- Carries one pillow block of a clamp carrier's front shaft on top of two leaning legs.
- Datum: the point of the top face below the shaft. The shaft axis lies 82.6 mm above it.
- Bearing foot: 274 x 74 mm, 28 mm thick, held by two M20 x 55 screws 217 mm apart, with 3 mm washers.
- Legs: tubes 100 mm wide with 5 mm walls, leaning 17° toward each other. Their level tops are 84 mm long and centred 80 mm either side of the datum. They close off the space under the screws.
- Load: up to 13 kN along the long side, from chain tension, and 5 kN downward.
- Painted frame, dusty hall.
- 60 a year.

The screws sit above the legs, where no nut can be reached, so the plate itself has to hold the thread. An M20 x 55 screw passes 31 mm of washer and foot and leaves 24 mm. I take 25 mm plate, which holds all of that and keeps the screw's end out of the tube.

Friction has to carry the 13 kN. At 0.15 that asks about 43 kN from each screw, or roughly 48 MPa of shear over 60% of a 20 x 24 mm cylinder, which S235 stands.

The outline is 290 x 100 mm. The length gives the foot 8 mm at each end and leaves 23 mm beyond the legs for a weld. The width matches the legs. The corners are rounded to 5 mm. The plate is laser-cut, then the two holes are drilled and tapped, so there is no milling.

The part in CadQuery (millimetres):

```python
"""Front cap. Its underside lies on z = 0, so the datum on the top face is at (0, 0, 25); the long side runs along y."""

import cadquery as cq

BLOCK_BOLTS = 217
CAP_T = 25

result = (
    cq.Workplane("XY")
    .box(100, 290, CAP_T, centered=(True, True, False))
    .edges("|Z")
    .fillet(5)
    .pushPoints([(0, -BLOCK_BOLTS / 2), (0, BLOCK_BOLTS / 2)])
    .circle(20 / 2)
    .cutThruAll()
)
```
